Job: close the underside of a drone's motor pod and cool the speed controller in it, which passes 6 A hovering and 22.5 A for seconds. Datum is the centre of the pod's rim, z up, x outward along the arm.

The pod is 56 mm across outside and 52 inside. The controller, a 51 mm round board, lies with its underside level with the rim. Its transistors hang 1 mm below, over an area of 9 x 36 mm centred at x = 4; a soft thermal pad between them and your piece works best squeezed to 1 mm.

Four tapping screws, 2.2 x 9.5 with heads 4.2 mm across and 1.8 high, come from below at 22.5 mm radius, at 55, 145, 215 and 305 degrees. They pass the board and bite in lugs above it, and must clamp the board too. A lamp at x = -22 shines down through a lens with a 5 mm stem. Outdoors, dry. Yearly need: 6,000.

Heat has to cross the pod's floor, so the lid itself is the sink: aluminium A380, die-cast, because 6,000 a year of a shallow dish with bosses would be slow to mill. Paint finishes it.

The dish is 3.5 mm deep with a 1.5 mm floor. That puts the floor's inside 2 mm below the rim: 1 mm of transistor and 1 mm of squeezed pad. Its rim, 56 mm across, meets the pod's wall.

Four bosses rise from the floor to rim level and press the board against the lugs, so one set of screws holds lid and board. Recesses 1.8 mm deep take the screw heads. A hole lets the lens in from outside: 5.3 mm across at the floor's inside, it narrows to 5.1 mm at the outside, 0.09 mm more than the stem. Paint 0.05 mm thick would use up that play, so the hole must be masked. Bosses and holes have 4 to 6 degrees of draft, and the floor meets the rim in a 0.6 mm fillet, so the casting fills and leaves the die.

The part in CadQuery (millimetres):

```python
"""Heat sink. z = 0 is the pod's rim."""

import math
import cadquery as cq


def polar(radius, angle, about=(0, 0)):
    return about[0] + radius * math.cos(math.radians(angle)), about[1] + radius * math.sin(math.radians(angle))


def tan(angle):
    return math.tan(math.radians(angle))


POD_D = 56
POD_RIM = -0.5
LUG_R = 22.5
LUGS = [polar(LUG_R, a) for a in (55, 145, 215, 305)]
SINK_H, SINK_FLOOR, SINK_RECESS = 3.5, 1.5, 1.8
ESC_Z = POD_RIM
LAMP_R = 22
LENS_D = 5


def boss(d, start, end, places, draft):
    """Round bosses square to the plane, d across at start and narrowing by the draft toward end."""
    length = abs(end - start)
    cone = cq.Solid.makeCone(
        d / 2,
        d / 2 - length * tan(draft),
        length,
        cq.Vector(0, 0, start),
        cq.Vector(0, 0, math.copysign(1, end - start)),
    )
    return cq.Workplane("XY").pushPoints(places).eachpoint(lambda loc: cone.moved(loc))


edge, floor = POD_D / 2, SINK_FLOOR - SINK_H
sink = (
    cq.Workplane("XZ")
    .polyline([(0, -SINK_H), (edge - 0.9, -SINK_H), (edge - 0.1, 0.8 - SINK_H), (edge, 0), (edge - 1.8, 0), (edge - 2.1, floor), (0, floor)])
    .close()
    .revolve(360, (0, 0, 0), (0, 1, 0))
    .edges(cq.selectors.NearestToPointSelector((0, 0, floor)))
    .fillet(0.6)
    .union(boss(8.4, floor, ESC_Z - POD_RIM, LUGS, draft=6))
    .cut(boss(5, -SINK_H, SINK_RECESS - SINK_H, LUGS, draft=5))
    .cut(boss(2.9, 0, -2, LUGS, draft=4))
    .cut(boss(LENS_D + 0.3, floor, -SINK_H, [(-LAMP_R, 0)], draft=4))
)

result = sink
```
